Two curved skin panels of a hospital robot, reaching from 319 to 1,005 mm above the floor, leave a 90 mm wide flat gap on the right side; this part covers it and carries a handle and a key switch. On its centre line are the handle (two M4, 96 mm apart, middle at 628 mm, 150 N upward with the bar 27 mm out) and the switch (M20 barrel, 24 mm head, at 925 mm). Behind it, frame plates offer M4 threads 38 mm to each side of the centre line at 328 and 982 mm, and a bracket offers two more, 20 mm to each side at 628 mm. The frame's length scatters with its sawn posts, people touch the edges, and disinfectant is used daily; 50 a year.

A flat strip does it all: 2 mm 5052 aluminium, laser-cut and powder-coated. At 118 mm wide it laps each panel by 14 mm, and it is as long as they are, 686 mm.

The lower screws go through round 4.5 mm holes and fix its height. The upper ones go through upright slots 6.5 mm long, so the strip still fits when the posts come out 1 mm long or short.

The handle's two screws press on their holes with 75 / (4 × 2) = 9.4 MPa. Two more holes, 40 mm apart between the handle's feet, tie the strip to the bracket, so the sheet doesn't carry the pull alone. The switch has a 20.3 mm hole.

Hands meet the long edges, so the outline is chamfered by 0.3 mm on the outer face before coating. The holes stay sharp, since heads and collars cover them. Only when the posts are more than 3.8 − 3.25 = 0.55 mm off does an end of the upper slots show beside its 7.6 mm screw head; at 1 mm off it shows by 3.25 + 1 − 3.8 = 0.45 mm, which is too narrow for a fingertip.

CAD program (OpenSCAD, mm):

```openscad
// Right strip. Heights in the code count from the floor; the finished solid has y = 0 at its lower edge, 319 mm above the floor, x = 0 on its centre line and z outward from its back.

$fn = 96;

CLEAR = 4.5; // M4
SIDES = [-1, 1]; // left, right
PLATE = 8;
FLOOR_Z = 324;
TOP_Z = 978;
SHEET = 2;
EDGE_BREAK = 0.3; // on the long metal strips, which hands meet
SIDE_W = 118;
COLUMN = [319, 1005];
STRIP_SCREWS = [[FLOOR_Z, [-38, 38]], [TOP_Z, [-38, 38]]];
TOP_SLOT = 6.5; // the upper screws pass through upright slots, for heat and for the sawn length of the posts
HANDLE_Z = 628;
HANDLE_PITCH = 96;
KEY_Z = 925;
KEY_D = 20.3;
HAT_NUTS = 40;
CORNER_R = 1;
eps = 0.01;

// For a screw of the skin in the plate at z.
module skin_hole(z) {
    if (z == TOP_Z)
        hull()
            for (s = SIDES)
                translate([0, s * (TOP_SLOT - CLEAR) / 2])
                    circle(d = CLEAR);
    else
        circle(d = CLEAR);
}

// A flat strip with rounded corners and its front edge broken.
module blank() {
    hull()
        for (x = SIDES * (SIDE_W / 2 - CORNER_R), y = [COLUMN[0] + CORNER_R, COLUMN[1] - CORNER_R])
            translate([x, y, 0]) {
                cylinder(r = CORNER_R, h = SHEET - EDGE_BREAK);
                translate([0, 0, SHEET - EDGE_BREAK])
                    cylinder(r1 = CORNER_R, r2 = CORNER_R - EDGE_BREAK, h = EDGE_BREAK);
            }
}

module holes() {
    for (row = STRIP_SCREWS, x = row[1])
        translate([x, row[0] + PLATE / 2])
            skin_hole(row[0]);
    for (s = SIDES) {
        translate([0, HANDLE_Z + s * HANDLE_PITCH / 2])
            circle(d = CLEAR);
        translate([s * HAT_NUTS / 2, HANDLE_Z])
            circle(d = CLEAR);
    }
    translate([0, KEY_Z])
        circle(d = KEY_D);
}

translate([0, -COLUMN[0], 0])
    difference() {
        blank();
        translate([0, 0, -eps])
            linear_extrude(SHEET + 2 * eps)
                holes();
    }
```
